We need the bottom of the sealed box behind the robot's base, where the floor cables plug in. The box's side wall is 2 mm steel sheet and stands on this part. Measured from the robot's turning axis (x to the rear, y across), the wall's outer corners are at (393, ±223), (428, ±296), (480, ±306) and (615, ±215), bent to 5 mm outside. At the front a 3 mm steel plate closes the gap between the wall's ends, from x 395 to 398. Both must be joined to the bottom all round, tight against coolant splash, with the seam made from outside wherever it can be reached. The wall's lower edge is 35 mm above the shop floor, and the box must not touch that floor. It carries no equipment. 500 a year.

The box has to be tight, and nothing passes through its bottom, so this is a plain sheet without holes or drain.

It is laser-cut from 2 mm DC01, the same thickness as the wall, so both edges take the weld's heat alike. That leaves 33 mm to the shop floor.

The outline follows the wall but stands out by about 2 mm all round. The ledge gives an outside fillet weld something to lie on, and takes up small errors in the bent wall. A flush edge would need a corner weld and a closer fit. At the front the edge lies at x 391, 2 mm ahead of the wall's ends. The corners are rounded to 5 mm like the wall's bends, so the ledge keeps its width there.

The sheet measures 226 × 615 mm. It is deburred on both faces, welded, and painted with the rest of the box.

The model, in build123d:

```python
"""Connector box floor. x and y are measured from the robot's turning axis; z = 0 is the sheet's underside, 33 mm above the shop floor."""

import math
from build123d import *

def polar(r, angle, centre=(0, 0)):
    return centre[0] + r * math.cos(math.radians(angle)), centre[1] + r * math.sin(math.radians(angle))


def both_sides(spots):
    return [*spots, *((u, -v) for u, v in reversed(spots))]


def corners(points):
    """The circles that round an anticlockwise polygon of (u, v) or (u, v, radius)."""
    circles = []
    for a, b, c in zip(points[-1:] + points, points, points[1:] + points[:1]):
        come, go = math.atan2(b[1] - a[1], b[0] - a[0]), math.atan2(c[1] - b[1], c[0] - b[0])
        turn = (go - come + math.pi) % math.tau - math.pi
        r = math.copysign(b[2], turn) if len(b) > 2 else 0
        circles.append((*polar(r / math.cos(turn / 2), math.degrees(come + turn / 2) + 90, b), r))
    return circles


def belt_path(circles):
    """Runs like a belt anticlockwise round circles (u, v, r), r < 0 for a hollow bend: (start, end, middle of the next arc) of each straight."""
    pairs = list(zip(circles, circles[1:] + circles[:1]))
    normals = [math.degrees(math.atan2(b[1] - a[1], b[0] - a[0]) - math.acos((a[2] - b[2]) / math.dist(a[:2], b[:2]))) for a, b in pairs]
    return [(polar(a[2], n, a), polar(b[2], n, b), polar(b[2], n + (m - n) % 360 / 2 - 180 * (b[2] < 0), b))
            for (a, b), n, m in zip(pairs, normals, normals[1:] + normals[:1])]


def belt(circles):
    if len(circles) == 1:
        return Wire([Edge.make_circle(circles[0][2], Plane(origin=circles[0][:2]))])
    path, edges = belt_path(circles), []
    for (start, end, middle), (after, _, _) in zip(path, path[1:] + path[:1]):
        edges.append(Edge.make_line(start, end))
        if math.dist(end, after) > 1e-6:
            edges.append(Edge.make_three_point_arc(end, middle, after))
    return Wire(edges)


BOX_SHEET = 2
BOX_NEAR = 393
BOX_REAR = 615
BOX_RIM = [(427, -298), (480, -308), (BOX_REAR + 2, -216)]
BOX_LID, BOX_FLOOR = (corners([(u, v, 5) for u, v in both_sides([*front, *BOX_RIM])]) for front in ([(340, -208), (383, -208)], [(BOX_NEAR - 2, -223)]))
outline = BOX_FLOOR
thickness = BOX_SHEET
holes = ()

with BuildPart() as p:
    with BuildSketch():
        add(Face(belt(outline), [belt(hole) for hole in holes]))
    extrude(amount=thickness)

result = p.part
```
